On an actuator's screw, a nut has to clamp the inner rings of two bearings, but a fixed ring round the shaft is in the nut's way. Design the distance piece that carries the clamping force past it.

From the inner ring's rear face, the fixed ring reaches back 5 mm and has a 14 mm bore. The shaft is 6 mm; its thread starts at 4.5 mm. The nut is 5 mm long and must end within 10.9 mm. The inner ring is 9.6 mm outside; the bearing's seal starts just beyond. The piece turns at up to 3,000 rpm and carries 424 N besides the nut's preload. Make 1,500 a year.

This is a plain steel sleeve, turned from free-cutting bar and blackened. What matters is that its ends are parallel, since a tilted face would bend the shaft as the nut is tightened; it is therefore faced in a collet.

The length is 5.5 mm. The nut then turns 0.5 mm clear of the fixed ring and ends at 10.5 mm, inside the limit, and the shaft's thread starts 1 mm inside the sleeve, so the nut can't run out of thread before it clamps.

The outside of 9.5 mm covers the inner ring's face without touching the seal. The bore of 6.1 mm slides over the shaft. Inside the chamfer about 33 mm² remains on the bearing's side, and 424 N press on it with 13 MPa.

CAD program (build123d, mm):

```python
"""Spacer. Between the inner rings and the locknut"""

from build123d import *

EDGE = 0.3
BEARING_BORE = 6
SCREW_COLLAR_D = 9.5
SPACER_L = 5.5
SPACER_PLAY = 0.1
BASED = (Align.CENTER, Align.CENTER, Align.MIN)


def across(y):
    """The plane across the centreline at y: x to the right, z up, its normal forward."""
    return Plane.XZ.offset(-y)


def shaft(d, y0, y1, x=0, z=0, mode=Mode.ADD):
    with Locations(across(y1) * Pos(x, z)):
        Cylinder(d / 2, y1 - y0, align=BASED, mode=mode)


def bore(d, y0, y1, x=0, z=0):
    shaft(d, y0, y1, x, z, Mode.SUBTRACT)


def rims(builder, *places):
    """The round edges about the centreline at these (diameter, y)."""
    circles = builder.edges().filter_by(GeomType.CIRCLE)
    return [e for d, y in places for e in circles if abs(e.radius - d / 2) < 1e-4 and (e.arc_center - Vector(0, y, 0)).length < 1e-4]


with BuildPart() as spacer:
    shaft(SCREW_COLLAR_D, 0, SPACER_L)
    bore(BEARING_BORE + SPACER_PLAY, 0, SPACER_L)
    chamfer(rims(spacer, (SCREW_COLLAR_D, 0), (SCREW_COLLAR_D, SPACER_L)), EDGE)

result = spacer.part
```
